A pulse generator with a sloping screen stands on this shell, which also forms its nose. Datum: middle of the rear end, at the shell's underside; x forward, z up.

- Chassis: floor underside z 8, sides y ±118.5. M4 threads stand over its floor holes at x 50, 120 and 230, y ±100. Its sides stay visible above z 36.5 as far forward as x 192, then above a line that rises at 37° to the screen; an R52 bend joins the two.
- Screen: glass 245 mm wide, sloping 53°. The lower edge of its face is at x 279.5, z 30.5; the back of its bonding sheet lies 2.5 mm deeper. Nothing may press on it.
- Rear panel: x 2 to 4, lower edge z 3.5, corners R9.
- Stick-on feet, 20 mm: x 34 and 246, y ±86.

The unit weighs an estimated 30 N; a 15 g knock makes that 450 N, or 75 N a thread. Mains inside; ethanol wipes; 1,000 a year.

Carrying the unit is easy here; the shape comes from the screen. Cheeks, nose and screw seats in one piece call for injection moulding, and mains inside calls for a flame-rated plastic, so ABS V0. Ethanol resistance is to be tested.

From x 192 the side walls climb at 37°, square to the 53° screen, to a peak at about z 74. From there they follow the glass downward, 0.6 mm behind its bonding sheet. The nose stops 0.6 mm short of its lower edge. The glass therefore touches the shell nowhere. The nose is rounded R15 and its front wall is 4 mm thick up to the rounding, which thins it to about 1 mm at the rim; floor and sides are 3 mm.

All walls have 1° draft, and the rear end is open for the panel.

Six 15 mm cups reach up to the chassis. Pockets from below, 5.5 mm deep, sink the screw heads and keep the cups from becoming thick lumps. A knock puts 75 N / 97 mm² = 0.8 MPa on a cup's wall.

CAD program (CadQuery, mm):

```python
"""Core bottom shell."""

from math import cos, radians, sin, tan
import cadquery as cq

LENGTH, WIDTH, HEIGHT = 280, 245, 101
SHELL_H, WALL, EDGE_R, CORNER_R = 36.5, 3, 12, 5
DRAFT = 1  # the shells' walls and ends lean by this
LEAN = tan(radians(DRAFT))
SHUT_OFF, REBATE_L, REBATE_T = 3, 1.5, 0.2  # inside an open end the wall leans by this angle, at which the mould's halves meet
SLOPE = 53
SCREEN_X = 279.5
SCREEN_Z = 30.5
SEAM = 0.6
GLASS_T, BOND_T = 2, 0.5  # a frame of elastic sheet bonds the glass to its carrier
PANE_T = GLASS_T + BOND_T
KNEE_X = 192
BAND_R = (36, 52)
NOSE_X, NOSE_R, NOSE_INSIDE = 283, 15, 278.5
PILLAR_Y = 100
REAR_BOSS = 50
MID_BOSS = 120
FRONT_BOSS = 230
CUP_D = 15
POCKET_D = 10
POCKET_H = 5.5
CHASSIS_Z = 8
M4_CLEAR = 4.5
RIGHT = (0, 1, 0)
SCREEN = cq.Plane((SCREEN_X, 0, SCREEN_Z), RIGHT, (sin(radians(SLOPE)), 0, cos(radians(SLOPE))))


def both(*xs, y=PILLAR_Y):
    return [(x, side * y) for x in xs for side in (-1, 1)]


def on_screen(up, deep):
    """x and z of the point that lies so far up the screen and so deep under its face."""
    point = SCREEN.toWorldCoords((0, up, -deep))
    return point.x, point.z


def up_screen(x, z):
    return SCREEN.toLocalCoords(cq.Vector(x, 0, z)).y


def outline(*corners):
    """A sketch from corners (x, y) or (x, y, radius)."""
    face = cq.Sketch().polygon([corner[:2] for corner in (*corners, corners[0])])
    for x, y, radius in (corner for corner in corners if len(corner) == 3):
        face = face.vertices(cq.selectors.NearestToPointSelector((x, y, 0))).fillet(radius).reset()
    return face


def across(side_view, half=WIDTH):
    """A side view drawn out to both sides."""
    return cq.Workplane("XZ").placeSketch(side_view).extrude(half, both=True)


def trough(inset, high, draft=DRAFT):
    """The section of a shell that is open upward; inset by the wall, the room inside it."""
    foot = WIDTH / 2 - inset + (EDGE_R - SHELL_H) * LEAN
    low, top = (foot + (z - EDGE_R) * tan(radians(draft)) for z in (inset, high))
    return outline((-low, inset, EDGE_R - inset), (low, inset, EDGE_R - inset), (top, high), (-top, high))


def rebate():
    """The room inside a shell's open end, and all that lies before it."""
    section = trough(WALL - REBATE_T, SHELL_H + WALL, SHUT_OFF)
    return cq.Workplane("YZ", origin=(REBATE_L, 0, 0)).placeSketch(section).extrude(-LENGTH)


def straight_body(inset):
    return cq.Workplane("YZ", origin=(-WALL, 0, 0)).placeSketch(trough(inset, HEIGHT)).extrude(NOSE_X + 2 * WALL)


END = SHELL_H * LEAN
NOSE_Z = SCREEN_Z - (NOSE_X - SCREEN_X) * tan(radians(SLOPE))
WEDGE_SIDE = [(END, 0), (NOSE_X - NOSE_Z * LEAN, 0, 2), (NOSE_X, NOSE_Z, NOSE_R), on_screen(-SEAM, 0), on_screen(-SEAM, PANE_T + SEAM),
              (*on_screen(up_screen(KNEE_X, SHELL_H), PANE_T + SEAM), 2), (KNEE_X, SHELL_H, BAND_R[1]), (0, SHELL_H, CORNER_R)]


def wedge_room():
    low, high = -WALL, HEIGHT + WALL
    behind_nose = outline((-2 * WALL, low), (NOSE_INSIDE + low * LEAN, low), (NOSE_INSIDE + high * LEAN, high), (-2 * WALL, high))
    room = straight_body(WALL).intersect(across(behind_nose))
    return room.faces(">X").edges("not >Z").fillet(WALL / 2)


def blend_roots(body, z, d, radius=1):
    """Rounds the inside corners that are circles of about that diameter at that height."""
    circles = body.edges("%CIRCLE").filter(lambda edge: abs(edge.Center().z - z) < 0.01 and edge.IsClosed() and abs(2 * edge.radius() - d) < 0.5)
    return circles.fillet(radius)


def screw_cups(shell, places):
    """Cups on which the chassis stands; the screw heads lie in them."""
    spots = cq.Workplane("XY").pushPoints(places)
    cups = spots.eachpoint(cq.Solid.makeCone(CUP_D / 2, CUP_D / 2 - CHASSIS_Z * LEAN, CHASSIS_Z))
    pockets = spots.eachpoint(cq.Solid.makeCone(POCKET_D / 2, POCKET_D / 2 - POCKET_H * LEAN, POCKET_H))
    holes = cq.Workplane("XY").pushPoints(places).circle(M4_CLEAR / 2).extrude(HEIGHT)
    shell = shell.union(cups).cut(pockets).cut(holes)
    shell = blend_roots(shell, WALL, CUP_D)
    return blend_roots(shell, POCKET_H, POCKET_D)


shell = (
    straight_body(0)
    .cut(wedge_room())
    .intersect(across(outline(*WEDGE_SIDE)))
    .cut(rebate())
)
result = screw_cups(shell, both(REAR_BOSS, MID_BOSS, FRONT_BOSS))
```
